A robot's torso hangs on a frame with four uprights, and this is the rear one, used left and right: 2,000 a year. It stands square between a foot plate and a top bar, 971 mm apart. From the foot, a cross member joins it at 291 mm and a boss for the shoulder plate at 863 mm. The back cover is screwed to its rear side with M4 at 251, 561 and 871 mm, and is often taken off for service. A child's pull on an arm makes 74 N m at the frame's foot. The robot stays indoors.

The post needs flat sides for the cross member, the boss and the cover, so a square tube suits it better than a round one. I choose 25 x 25 x 1.5 mm in S235, so that the other members can be welded on. With its rounded corners the section modulus is about 970 mm3. If this post alone took the whole 74 N m, it would see 76 MPa against a yield of 235.

Both ends are sawn square at 971 mm. The only other work is three 6 mm holes through the rear wall. A 1.5 mm wall holds barely two turns of an M4 thread, which would not survive repeated service, so the holes are for blind rivet nuts. They are all on the post's centre line, so one piece serves both sides.

The part in CadQuery (millimetres):

```python
"""Rear post, built about the middle of its length: z points up and y to the robot's rear.
The heights SLOT_Z1 to POST_Z1 and those in BACK_SCREWS count from the floor, 259 below the post's foot."""

import cadquery as cq

RIVET_NUT = (6, 9, 1, 10)  # M4: hole, head, the head's thickness, and length under it
SLOT_Z1 = 250
POST_X = 140
TUBE = 25
TUBE_WALL = 1.5
BACK_SCREWS = [(x, z) for x in (-POST_X, POST_X) for z in (510, 820, 1130)]
DECK_T = 3
UPPER_TOP = SLOT_Z1 + DECK_T
FOOT_T = 6
POST_Z0, POST_Z1 = UPPER_TOP + FOOT_T, 1230


def tube(length):
    inner = TUBE - 2 * TUBE_WALL
    bore = cq.Workplane("XY").box(inner, inner, length).edges("|Z").fillet(TUBE_WALL)
    return cq.Workplane("XY").box(TUBE, TUBE, length).edges("|Z").fillet(2 * TUBE_WALL).cut(bore)


POST_MID = (POST_Z0 + POST_Z1) / 2
REAR_POST_L = POST_Z1 - POST_Z0
REAR_POST_HOLES = [(0, z - POST_MID) for x, z in BACK_SCREWS if x > 0]

post = tube(REAR_POST_L).cut(
    cq.Workplane("XZ", origin=(0, TUBE / 2, 0))
    .pushPoints(REAR_POST_HOLES)
    .circle(RIVET_NUT[0] / 2)
    .extrude(8)
)

result = post
```
